At each end of its stroke an air piston in a 12 mm bore runs against a flat metal cap, and this part softens the blow. It must take 0.07 J while air still pushes with up to 113 N. One copy is bonded to a flange 11.3 mm across, round a 5.96 mm rod; the other to the piston's rear face, round a 6 mm spigot that stands 0.8 mm high. The two caps are set for a pad 2 mm thick. Air comes in from the bore's edge and must reach the whole piston at once when it starts back. Grease is present, from -20 to 80 °C. That makes 6,000 a year.

Nitrile rubber stands the grease. The pad is compression moulded, with one end face as the parting plane, and hard, at 90 Shore A, because there is little room to give.

It is a ring 10 mm outside and 2 mm thick. The 5.8 mm bore stretches over rod or spigot and holds the pad centred while its bond sets. With a stiffness estimated at 600 N/mm, 0.07 J and 113 N press it in by 0.7 mm. The spigot would touch the cap at 1.2 mm, so metal stays apart. The stiffness is still to be tested.

A flat ring pressed on a flat cap would shut the air out of its middle. Four channels, 1.4 mm wide and 0.6 mm deep, cross the free face, so pressure reaches the area under the pad from the start.

CAD program (build123d, mm):

```python
"""Buffer pad."""

from build123d import *

PAD_D = 10
PAD_BORE = 5.8
PAD_T = 2
PAD_CHANNELS, PAD_CHANNEL_W, PAD_CHANNEL_DEPTH = 4, 1.4, 0.6  # they let air onto the whole piston at the stroke's end


def half_section(*points):
    """An outline of (radius, z) points, to be revolved about Z."""
    with BuildSketch(Plane.XZ) as section:
        Polygon(*points, align=None)
    return section.sketch


def band(inner, outer, start, length):
    """The half section of a ring or a groove."""
    return half_section((inner / 2, start), (outer / 2, start), (outer / 2, start + length), (inner / 2, start + length))


with BuildPart() as pad:
    revolve(band(PAD_BORE, PAD_D, 0, PAD_T), Axis.Z)
    with Locations((0, 0, PAD_T)), PolarLocations((PAD_BORE + PAD_D) / 4, PAD_CHANNELS):
        Box(PAD_D / 2, PAD_CHANNEL_W, 2 * PAD_CHANNEL_DEPTH, mode=Mode.SUBTRACT)

result = pad.part
```
